The fin of a model aircraft is light foam, too soft to hold a screw. It stands on top of the tailplane, also foam, and both are fixed to a rigid seat below. This part joins fin to seat.

Heights z and positions x, aft, are in mm from the aircraft's datum.

- Seat: top face at z 135, with M3 screws coming up through it at x 1034 and 1080.
- Tailplane: fills z 135 to 149 and may be pierced at the screws, but must not be crushed.
- Fin: rests on the tailplane at about z 149, holds it down on the seat, and is about 20 thick there. The part may reach up to z 175 inside it.
- Side load on the fin: 7 N at z 233, either way.
- The fin must come off and go back on repeatedly.
- 4,000 a year.

Foam needs a large glue area, while the screws need solid material. The foot therefore has a flat blade inside the fin and two posts below it, in one nylon moulding.

The blade is 46 mm long, reaches from z 149.5 to 170, and is 2.5 mm thick at its base. That base is free between the posts, so the blade passes the side load to them at its ends. At z 149.5 the load gives 7 × 83.5 = 585 N·mm. Half of this twists each end of the blade, with about 9 MPa of shear, which nylon bears easily.

The posts are 7.6 mm across at the blade. They pass through the tailplane and stand on the seat, so the screws pull on nylon and do not crush the foam. They also run up beside the blade to z 158, which stiffens the joint. At the seat the two posts share 7 × 98 = 686 N·mm. They are 7.3 mm across there, with a 4 mm hole, so they bend at 10 MPa, which nylon also bears. Tipping sideways about the posts' edges puts about 94 N on each screw.

Each post has a 4 mm hole for an M3 insert, as threads in nylon would wear with repeated removal. Blade and posts narrow by 0.6° away from the parting line at z 149.5.

CAD program (CadQuery, mm):

```python
"""Fin foot. A blade glued in the fin, on two posts that pass through the tailplane"""

import math
import cadquery as cq

TAIL_CUT_Z = 133
SEAT_T = 2
FIN_POSTS, FIN_POST_D, FOOT_Z, FOOT_POST_TOP, FOOT_TOP, FOOT_T = (1034, 1080), 7.6, 149.5, 158, 170, 2.6


def tan(degrees):
    return math.tan(math.radians(degrees))


def peg(start, end, d, draft=0.0):
    """A round bar, d across at its start, that narrows by the draft."""
    start = cq.Vector(*start)
    way = cq.Vector(*end) - start
    if draft:
        return cq.Solid.makeCone(d / 2, d / 2 - way.Length * tan(draft), way.Length, start, way)
    return cq.Solid.makeCylinder(d / 2, way.Length, start, way)


seat = TAIL_CUT_Z + SEAT_T
length, width, height = FIN_POSTS[1] - FIN_POSTS[0], FOOT_T - 0.1, FOOT_TOP - FOOT_Z
d = height * tan(0.6)
foot = (
    cq.Workplane("XY", origin=(sum(FIN_POSTS) / 2, 0, FOOT_Z))
    .rect(length, width)
    .workplane(offset=height)
    .rect(length - 2 * d, width - 2 * d)
    .loft(ruled=True)
)
for x in FIN_POSTS:
    for z in (seat, FOOT_POST_TOP):
        foot = foot.union(peg((x, 0, FOOT_Z), (x, 0, z), FIN_POST_D, 0.6))
    foot = foot.cut(peg((x, 0, seat), (x, 0, seat + 4), 4))
    foot = foot.cut(peg((x, 0, seat), (x, 0, FOOT_POST_TOP - 2.5), 3.7, 0.6))

result = foot
```
